The outer end of a motor wheel's hub needs a cap that keeps water out, holds the bearing in and carries the magnet for the angle sensor. Everything is measured outward from the bearing's outer face. The cap sits in a recess 67 mm across, whose floor is level with that face and has three M3 threads at 28 mm radius. The bearing's outer ring is 40 mm across and 24.9 mm inside, and pushes outward with up to 270 N; an O-ring in a groove 44 mm across surrounds it. The fixed axle ends at 3 mm, and a sensor 16 mm across stands on it up to 7 mm. The magnet, 6 mm across and 2.5 mm thick, must face it at a distance of 1 mm, on the axis. Yearly number: 600.

The magnet has to run on the wheel's axis, which makes this a turned part. I use 6061 bar, mill the front's ring-shaped groove and the holes afterwards, and anodise it against rain.

A 2 mm flange, 66.8 mm across, centres in the recess with 0.1 mm of play all round. Its flat back covers the O-ring and reaches in to 18 mm radius, so it overlaps the bearing's outer ring by 2 mm and stays clear of the inner one. Three M3 screws share the 270 N, 90 N each.

The middle rises as a boss 46 mm across, hollow to a depth of 8 mm. That clears the sensor by 1 mm, and the magnet, glued flush into a 2.5 mm deep seat in the hollow's roof, gets its distance from the same face. Over the magnet a button 15 mm across keeps 2 mm of metal. The groove round the button leaves a roof of 1.5 mm.

The part in build123d (millimetres):

```python
"""Hub cap. z points outward along the wheel's axis; the bearing's outer face lies at z = 25."""

from math import cos, radians, sin
from build123d import *

CLEAR = {2.5: 2.9, 3: 3.4, 4: 4.5, 5: 5.5, 6: 6.6}
LEAD_IN = 0.4
CAP_R, CAP_SEAT, CAP_FLANGE, CAP_BOLT_R = 33.5, 25, 27, 28
BOSS_R, CAP_TOP, BUTTON_R, BUTTON_TOP, MOAT_R, MOAT_Z = 23, 36, 7.5, 37.5, 12, 34.5
CAP_ROOM = 33
BEARING_LIP_R = 18
MAGNET_D, MAGNET_H = 6, 2.5


def polar(r, angle):
    return r * cos(radians(angle)), r * sin(radians(angle))


def ring_of(r, count, start=0):
    return [polar(r, start + 360 * k / count) for k in range(count)]


def facing(point, way):
    """A place at point whose z axis points along way."""
    return Plane(point, z_dir=way).location


def outline(corners):
    """A polygon; a corner (x, y, r) is rounded."""
    with BuildSketch() as shape:
        Polygon(*[c[:2] for c in corners], align=None)
        for x, y, *r in corners:
            if r:
                fillet(shape.vertices().sort_by_distance((x, y, 0))[0], r[0])
    return shape.sketch


def turned(corners, mode=Mode.ADD):
    """Revolves corners (r, z) about z."""
    revolve(Plane.XZ * outline(corners), Axis.Z, mode=mode)


def drill(places, d, depth, sink=0.0):
    """Flat-bottomed or through holes into places that face outward, countersunk to a diameter of sink."""
    mouth = [(sink / 2, 0), (d / 2, (d - sink) / 2)] if sink else [(d / 2, 0)]
    with BuildPart() as bit:
        turned([(0, 0), *mouth, (d / 2, -depth), (0, -depth)])
    add([place * bit.part for place in places], mode=Mode.SUBTRACT)


def on_top(points, z):
    return [Pos(x, y, z) for x, y in points]


def underneath(points, z):
    return [facing((x, y, z), (0, 0, -1)) for x, y in points]


CAP_HOLES = ring_of(CAP_BOLT_R, 3)

edge = CAP_R - 0.1
with BuildPart() as cap:
    turned([(BEARING_LIP_R, CAP_SEAT), (edge - LEAD_IN, CAP_SEAT), (edge, CAP_SEAT + LEAD_IN), (edge, CAP_FLANGE), (BOSS_R, CAP_FLANGE, 1), (BOSS_R, CAP_TOP, 2.5), (MOAT_R, CAP_TOP), (MOAT_R, MOAT_Z), (BUTTON_R, MOAT_Z),
            (BUTTON_R, BUTTON_TOP, 1), (0, BUTTON_TOP), (0, CAP_ROOM), (BEARING_LIP_R, CAP_ROOM)])
    drill(underneath([(0, 0)], CAP_ROOM), MAGNET_D + 0.1, MAGNET_H)
    drill(on_top(CAP_HOLES, CAP_FLANGE), CLEAR[3], CAP_FLANGE - CAP_SEAT)

result = cap.part
```
